A micro gear motor turns a well camera to scan the wall, through a brass gear of 68 teeth, module 0.6, 20° and 6 mm wide, whose axis is 25.5 mm from the motor's. Design the small gear on the motor's shaft. The shaft is 3 mm across with a flat 0.5 mm deep. It points down and ends 1 mm above the lower face of the large gear. The heads of the motor's screws hang 11.9 mm above that lower face, close beside the shaft. Torque is 0.06 N m in use and 0.2 N m at a stall, dry and in both directions. We need 200 a year.

The centre distance fixes the teeth: 2 × 25.5 / 0.6 - 68 = 17, a ratio of 4. At a stall the tooth force is 0.2 N m / 5.1 mm = 39 N, light work for brass C360, which also cuts cleanly at this size.

The toothed part is 6.5 mm wide, half a millimetre more than its mate, so it may sit that much too low without losing contact. The teeth are cut 0.09 mm thin for backlash.

A hub above them holds an M2 set screw on the shaft's flat. It is 8.4 mm across, just under the teeth's 8.7 mm root, so the hob runs out over it without touching. The whole pinion is 11 mm long, which leaves 0.9 mm to the motor's screw heads. The blank is turned and its bore reamed to 3 mm, then it is tapped and hobbed.

The part in CadQuery (millimetres):

```python
"""Pinion."""

import math
import cadquery as cq

GEAR_MODULE = 0.6
PINION_TEETH = 17
BACKLASH = 0.09
PINION_W, PINION_HUB_D, PINION_L, PINION_SCREW_AT = 6.5, 8.4, 11, 8.8
PAN_SHAFT_D = 3


def polar(radius, angle):
    return (radius * math.cos(math.radians(angle)), radius * math.sin(math.radians(angle)))


def mouths(d, start, end, lead=0.4):
    """A bore with a lead-in at each end."""
    r = d / 2
    return (
        cq.Workplane("XZ")
        .polyline([(0, start), (r + lead, start), (r, start + lead), (r, end - lead), (r + lead, end), (0, end)])
        .close()
        .revolve(360, (0, 0), (0, 1))
    )


def gear_outline(teeth):
    """Involute teeth of 20 degrees, the first on +x."""
    pitch = GEAR_MODULE * teeth / 2
    base, root, tip = pitch * math.cos(math.radians(20)), pitch - 1.25 * GEAR_MODULE, pitch + GEAR_MODULE
    involute = lambda r: math.tan(math.acos(min(base / r, 1))) - math.acos(min(base / r, 1))
    half = lambda r: math.degrees((math.pi * GEAR_MODULE / 2 - BACKLASH) / (2 * pitch) + involute(pitch) - involute(r))
    at = lambda k, r, side: polar(r, k * 360 / teeth + side * half(r))
    start = max(base, root)
    middle = (start + tip) / 2

    outline = cq.Workplane("XY").moveTo(*at(0, root, -1))
    for k in range(teeth):
        if k > 0:
            outline = outline.lineTo(*at(k, root, -1))
        if start > root:
            outline = outline.lineTo(*at(k, start, -1))
        outline = (
            outline.threePointArc(at(k, middle, -1), at(k, tip, -1))
            .lineTo(*at(k, tip, 1))
            .threePointArc(at(k, middle, 1), at(k, start, 1))
        )
        if start > root:
            outline = outline.lineTo(*at(k, root, 1))
    return outline.close()


hub = (
    cq.Workplane("XY", origin=(0, 0, PINION_W))
    .circle(PINION_HUB_D / 2)
    .extrude(PINION_L - PINION_W)
    .faces(">Z")
    .edges()
    .chamfer(0.3)
)
screw_hole = cq.Workplane("YZ").center(0, PINION_SCREW_AT).circle(2 / 2).extrude(PINION_HUB_D)

result = (
    gear_outline(PINION_TEETH)
    .extrude(PINION_W)
    .union(hub)
    .cut(mouths(PAN_SHAFT_D, 0, PINION_L, 0.3))
    .cut(screw_hole)
)
```
